The lower arm of a welding robot joins the shoulder to a parallel elbow axis 850 mm above it, and lies wholly outboard of the plane in which both joint housings end. It bolts to two reducer outputs, at the shoulder Ø128 mm, 54 mm outboard of that plane, with nine M10 on a 100 mm circle, and at the elbow Ø104, 49 mm outboard, with six M10 on 80 mm, each with an 8 mm pin on its circle and an M10×1 grease port on its axis, while the reducers' cases of Ø189 and Ø159 reach into it. It takes 1960 N m at the shoulder and carries a 32 mm harness outside, and 35 mm stop buffers, circling at 126 and 112 mm, 14 to 32 mm outboard of that plane, must meet it with up to 25 kN at 11° and 127° (shoulder) and −44° and 135° (elbow), counted from the rear upward; 300 a year.

A closed box is the stiffest shape for a link that is bent and twisted at once, so this is a cored sand casting in A356-T6, machined from both sides. It is 80 mm thick and about 172 mm deep at mid-span, with 10 mm walls. 1960 N m over some 185 cm³ makes 11 MPa there, against a yield of 165.

Each end is a cup, Ø195 and Ø166 inside, that clears the reducer's case by 2.6 mm or more and stops 2 mm short of the joint plane. The screws go in from outside through 20 mm of metal.

A 56 × 200 mm window in the outer face and a port at each hub hold the core in the mould and let its sand out. Taps round the window take a cover, and others along the outer face the harness clamps.

The buffers meet cast buttresses, about 18 mm thick at the tip and twice that at the hub, since the force acts near the tip. The arm is bowed to the rear.

The model, in CadQuery:

```python
"""Lower arm. The shoulder's axis is x, y points to the rear and z up to the elbow; the joint plane is x = -126, and outboard is -x."""

from math import asin, cos, degrees, radians, sin, sqrt, tan
import cadquery as cq

DRILL_POINT = 0.3  # height of a 118 degree point, in diameters
DRAFT = 1.0
STOCK = 3  # left on cast faces that are machined
MARK, MARK_DEPTH = 6.35, 3  # the slots of the zero marks


def polar(radius, angle, centre=(0, 0)):
    return centre[0] + radius * cos(radians(angle)), centre[1] + radius * sin(radians(angle))


def circle_of(pcd, angles, centre=(0, 0)):
    return [polar(pcd / 2, angle, centre) for angle in angles]


def grid(us, vs):
    return [(u, v) for u in us for v in vs]


def outline(corners):
    """A sketch through corners (u, v), or (u, v, radius) where they are rounded."""
    points = [corner[:2] for corner in corners]
    sketch = cq.Sketch().polygon([*points, points[0]])
    for u, v, *radius in corners:
        if radius:
            sketch = sketch.reset().vertices(cq.selectors.NearestToPointSelector((u, v, 0))).fillet(radius[0])
    return sketch.reset()


def across(level, at=(0, 0)):
    """A workplane across the x axis, with y to its right and z up."""
    return cq.Workplane("YZ", origin=(level, *at))


def turned(section, at=(0, 0)):
    """Revolves a section of corners (diameter, level), or (diameter, level, radius), about the x direction."""
    return cq.Workplane("YX", origin=(0, *at)).placeSketch(outline([(d / 2, *rest) for d, *rest in section])).revolve()


class Cycloid:
    def __init__(self, out, out_h, out_pcd, out_spread):
        self.out, self.out_h, self.out_pcd, self.out_spread = out, out_h, out_pcd, out_spread


class Hub:
    def __init__(self, at, od, cup, recess, head_seat, unit, turn):
        self.at, self.od, self.cup, self.recess = at, od, cup, recess
        self.head_seat, self.unit, self.turn = head_seat, unit, turn


LOWER_ARM = 850
TRAVEL = {"J2": (-90, 150), "J3": (-100, 75)}
MARK_ANGLES = {"J2": 225, "J3": 0}
J3_AT = (0, LOWER_ARM)
RV_189 = Cycloid(128, 54, 100, (-26, 0, 26))
RV_42N = Cycloid(104, 49, 80, (-20, 20))
RV_GROUPS = (90, 210, 330)
RV_DOWEL_ANGLE = 270
RV_DOWEL = 8
RV_PILOT_DEPTH = 3  # of the output, in the link that it carries

STOP_SUNK = 2
STOP_LEVER = 37
BUFFER = 35
BUFFER_H = 18
OVERRUN = 2
STOP_LUG, STOP_LUG_PAST = (18, 62), 10  # a lug is a buttress: its thickness at the tip and at the root


def stop_faces(pin, radius, sweep):
    """The angles of a pin's two lugs, each with the side on which its metal lies; sweep is how far the pin goes either way, seen from them."""
    gap = OVERRUN + degrees(asin(BUFFER / 2 / radius))
    return [(pin + max(sweep) + gap, 1), (pin + min(sweep) - gap, -1)]


CLAMP_HOLES = (-34, 34)
JOINT_X = -126
J2_STOP_RADIUS = 126
J2_STOP_ANGLE = 279
STOP_MOUTH_X = -109
ARM_OUT, ARM_IN, ARM_EDGE, ARM_WALL, HUB_RIM = -246, -166, 14, 10, JOINT_X - 2
ARM_FRONT_R, ARM_REAR_R = 1000, 1550
SHOULDER_HUB, ELBOW_HUB = Hub((0, 0), 212, 195, 190, -200, RV_189, 0), Hub(J3_AT, 183, 166, 162, -195, RV_42N, 180)
HUBS = SHOULDER_HUB, ELBOW_HUB
ARM_PORT_HALF = 36
ARM_PORT_DIP = 7
ARM_WINDOW_AT = (74, 410)
ARM_WINDOW = (56, 200)
ARM_COVER_HOLES = [(ARM_WINDOW_AT[0] + u, ARM_WINDOW_AT[1] + v) for u, v in grid((-36, 36), (-100, 0, 100))]
ARM_CLAMPS_AT, ARM_CLAMP_ANGLES, ARM_EARTH_AT = ((20, 154), (78, 566)), (90, 130), (92, 230)  # the harness runs up the outer face
J3_STOP_RADIUS, J3_STOP_ANGLE, LUG_TOP, HUB_BLEND = 112, 58, STOP_MOUTH_X + STOP_SUNK - STOP_LEVER, 20
SHOULDER_LUGS, ELBOW_LUGS = stop_faces(J2_STOP_ANGLE, J2_STOP_RADIUS, [-end for end in TRAVEL["J2"]]), stop_faces(J3_STOP_ANGLE, J3_STOP_RADIUS, TRAVEL["J3"])


def arm_profile(level, inset=0):
    """The bowed side view: a hollow arc in front and a full one behind, both tangent to the hubs."""
    low, high = (hub.od / 2 - 1 for hub in HUBS)

    def flank(radius, side):
        a, b = radius + side * low, radius + side * high
        z = (a * a - b * b + LOWER_ARM**2) / (2 * LOWER_ARM)
        centre = cq.Vector(-sqrt(a * a - z * z), z)
        bottom, top = [cq.Vector(*hub.at) + (centre - cq.Vector(*hub.at)).normalized() * (side * (r - inset)) for hub, r in zip(HUBS, (low, high))]
        middle = centre + ((bottom + top) * 0.5 - centre).normalized() * (radius + side * inset)
        return bottom, middle, top

    front, rear = flank(ARM_FRONT_R, 1), flank(ARM_REAR_R, -1)
    return (
        across(level)
        .moveTo(rear[0].x, rear[0].y)
        .threePointArc(rear[1], rear[2])
        .threePointArc((0, LOWER_ARM + high - inset), front[2])
        .threePointArc(front[1], front[0])
        .threePointArc((0, inset - low), rear[0])
        .close()
    )


def lower_arm_form():
    low, root = ARM_OUT - STOCK, SHOULDER_HUB.od - 6
    lost = (LUG_TOP - BUFFER_H / 2 - low) * tan(radians(DRAFT))  # what the draft takes off a lug where the buffer meets it

    walls = cq.Solid.makeLoft([arm_profile(low).val(), arm_profile(ARM_IN, (ARM_IN - low) * tan(radians(DRAFT))).val()], True)
    form = cq.Workplane(obj=walls).faces(">X").edges().fillet(ARM_EDGE)

    blend = turned([(root - 4, ARM_IN - 1), (root + 3 * HUB_BLEND, ARM_IN - 1), (root + 2, ARM_IN, HUB_BLEND), (root, HUB_RIM - 4), (root - 4, HUB_RIM - 4)])
    sector = across(low).polyline([(0, 0), *[polar(SHOULDER_HUB.od, angle + 8 * side) for angle, side in SHOULDER_LUGS]]).close().extrude(HUB_RIM - low)
    form = form.union(blend.intersect(sector))

    for hub, radius, lugs in zip(HUBS, (J2_STOP_RADIUS, J3_STOP_RADIUS), (SHOULDER_LUGS, ELBOW_LUGS)):
        for angle, side in lugs:
            foot, tip, face = radius / 2, radius + STOP_LUG_PAST, -side * lost
            buttress = outline([(foot, face), (tip, face, 6), (tip, side * STOP_LUG[0], 10), (foot, side * STOP_LUG[1])][::side])
            lug = across(low, hub.at).transformed(rotate=(0, 0, angle)).placeSketch(buttress).extrude(LUG_TOP - low, taper=DRAFT)
            form = form.union(lug.faces(">X").edges().fillet(3))
        floor, rim = JOINT_X - hub.unit.out_h + RV_PILOT_DEPTH, hub.od - 2 * (HUB_RIM - low) * tan(radians(DRAFT))
        form = form.union(turned([(0, low), (hub.od, low), (rim, HUB_RIM), (0, HUB_RIM)], hub.at))
        form = form.cut(turned([(0, floor), (hub.cup - 2, floor, 5), (hub.cup, HUB_RIM), (0, HUB_RIM)], hub.at))
    return form


def lower_arm_room():
    """The box section, and the ports and window by which its core is held and emptied"""
    low, skin = ARM_OUT - STOCK, ARM_OUT + ARM_WALL
    room = arm_profile(skin, ARM_WALL + 1).extrude(ARM_IN - ARM_WALL - skin)
    for hub in HUBS:
        room = room.cut(across(low, hub.at).circle(hub.od / 2).extrude(ARM_IN - low))
    room = room.edges("|X").fillet(10).faces(">X").edges().fillet(6)

    for hub, toward in zip(HUBS, (1, -1)):
        floor, island = hub.head_seat + 2, hub.unit.out_pcd + 24
        room = room.union(turned([(0, low), (hub.recess, low), (hub.recess - 3, floor, 6), (island + 4, floor), (island, floor - 4), (0, floor - 4)], hub.at))
        ends = sorted(hub.at[1] + toward * reach for reach in (hub.recess / 2 - 20, hub.od / 2 + 20))
        port = (
            cq.Workplane("XY", origin=(skin, -ARM_PORT_HALF + 12, ends[0]))
            .box(floor + ARM_PORT_DIP - skin, 2 * ARM_PORT_HALF, ends[1] - ends[0], centered=False)
            .edges()
            .fillet(5)
        )
        room = room.union(port)

    window = across(low, ARM_WINDOW_AT).rect(*ARM_WINDOW).extrude(skin + 1 - low).edges("|X").fillet(20)
    return room.union(window)


def make_lower_arm():
    arm = lower_arm_form().cut(lower_arm_room())

    # the outer face
    arm = arm.cut(across(ARM_OUT, (0, LOWER_ARM / 2)).rect(800, LOWER_ARM + 400).extrude(-12))

    for hub, joint in zip(HUBS, ("J2", "J3")):
        unit = hub.unit
        pilot_floor = JOINT_X - unit.out_h
        pilot_mouth = pilot_floor + RV_PILOT_DEPTH

        # seat of the screw heads
        arm = arm.cut(across(hub.head_seat, hub.at).circle((unit.out_pcd + 30) / 2).extrude(-12))

        # pilot of the output, with a lead-in chamfer
        arm = arm.cut(turned([(0, pilot_floor), (unit.out, pilot_floor), (unit.out, pilot_mouth - 0.5), (unit.out + 1, pilot_mouth), (0, pilot_mouth)], hub.at))

        # M10 clearance holes, and the M10 x 1 plug in the middle
        screws = circle_of(unit.out_pcd, [hub.turn - group - step for group in RV_GROUPS for step in unit.out_spread])
        arm = arm.cut(across(hub.head_seat, hub.at).pushPoints(screws).circle(11.0 / 2).extrude(pilot_floor - hub.head_seat + 0.5))
        arm = arm.cut(across(hub.head_seat, hub.at).circle(10 / 2).extrude(pilot_mouth - hub.head_seat + 0.5))

        # reamed dowel hole
        d, depth = RV_DOWEL + 0.02, 11
        drill = round(d - 0.2, 1)
        end = pilot_floor - depth
        dowel = [(0, end - 1 - DRILL_POINT * drill), (drill, end - 1), (drill, end), (d, end), (d, pilot_floor + 0.5), (0, pilot_floor + 0.5)]
        arm = arm.cut(turned(dowel, polar(unit.out_pcd / 2, hub.turn - RV_DOWEL_ANGLE, hub.at)))

        # half of the axis's zero mark: a radial slot in the rim
        outer, inner = hub.od / 2 + 4, hub.cup / 2 - 1
        mark = (
            across(HUB_RIM - MARK_DEPTH, hub.at)
            .transformed(rotate=(0, 0, MARK_ANGLES[joint]))
            .center((outer + inner) / 2, 0)
            .slot2D(outer - inner + MARK, MARK)
            .extrude(MARK_DEPTH + 1)
        )
        arm = arm.cut(mark)

    # M5 threads of the cover and the clamps, and the M6 earth
    clamp_holes = [polar(reach, angle - 90, at) for at, angle in zip(ARM_CLAMPS_AT, ARM_CLAMP_ANGLES) for reach in CLAMP_HOLES]
    arm = arm.cut(across(ARM_OUT).pushPoints(ARM_COVER_HOLES + clamp_holes).circle(5 / 2).extrude(ARM_WALL + 0.5))
    return arm.cut(across(ARM_OUT, ARM_EARTH_AT).circle(6 / 2).extrude(ARM_WALL + 0.5))


result = make_lower_arm()
```
